When a customer takes a 4 mm magnetic switch out of its slot, a stop left in the slot must let it go back to the same height. The slot is vertical and open at the top: a 4.1 mm round channel whose axis lies 1.9 mm behind the face, with a mouth 3.2 mm wide. The stop is set by hand anywhere along it, from the front, and stays tight for years in warm coolant mist; 400 are made a year.

An M2 set screw clamps the stop and stays under load, so its thread must not creep. That rules out a plastic stop, and I mill it from 7075 and anodise it black.

Its body is a 3.95 mm round that slides in the channel but cannot leave through the 3.2 mm mouth. A neck 3 mm wide fills the mouth and reaches 2.3 mm forward of the axis, so it stands 0.4 mm proud of the face.

The M2 hole goes right through neck and body, which gives 4.3 mm of thread. Its screw presses on the slot's back wall and forces the round body against the shoulders of the mouth. At 5.3 mm high, the stop has more than 1.5 mm of metal above and below the thread.

The part in build123d (millimetres):

```python
"""Slot stop."""

from math import radians, tan
from typing import NamedTuple
from build123d import *

class Bore(NamedTuple):
    """A drilled hole: its full-diameter depth, its thread, and the diameter of the chamfer at its mouth."""
    d: float
    depth: float
    tap: float = 0
    tap_depth: float = 0
    mouth: float = 0
    flat: bool = False


DRILL_POINT = 118
STOP_D = 3.95
STOP_W = 3
STOP_H = 5.3
STOP_REACH = 2.3
STOP_TAP = Bore(1.6, STOP_REACH + STOP_D / 2, 2, STOP_REACH + STOP_D / 2)
REARWARD = (0, 1, 0)


def turned(profile, plane=Plane.XY, mode=Mode.ADD):
    """Revolves (radius, height) points about the plane's normal."""
    with BuildSketch(Plane(plane.origin, x_dir=plane.x_dir, z_dir=-plane.y_dir)) as half:
        Polygon(*profile, align=None)
    revolve(half.sketch, Axis(plane.origin, plane.z_dir), mode=mode)


def drill(hole, mouths, along):
    """Cuts the hole at each mouth; a thread is plain, at its major diameter."""
    r, top = hole.d / 2, (hole.tap or hole.d) / 2
    profile = [(0, 0), (hole.mouth / 2, 0), (top, hole.mouth / 2 - top)] if hole.mouth else [(0, 0), (top, 0)]
    if 0 < hole.tap_depth < hole.depth:
        profile += [(top, hole.tap_depth), (r, hole.tap_depth), (r, hole.depth)]
    else:
        profile += [(top, hole.depth)]
    profile += [(0, hole.depth + (0 if hole.flat else r / tan(radians(DRILL_POINT / 2))))]
    for mouth in mouths:
        turned(profile, Plane(mouth, z_dir=along), Mode.SUBTRACT)


with BuildPart() as stop:
    with BuildSketch():
        Circle(STOP_D / 2)
        Rectangle(STOP_W, STOP_REACH, align=(Align.CENTER, Align.MAX))
    extrude(amount=STOP_H)
    drill(STOP_TAP, [(0, -STOP_REACH, STOP_H / 2)], REARWARD)

result = stop.part
```
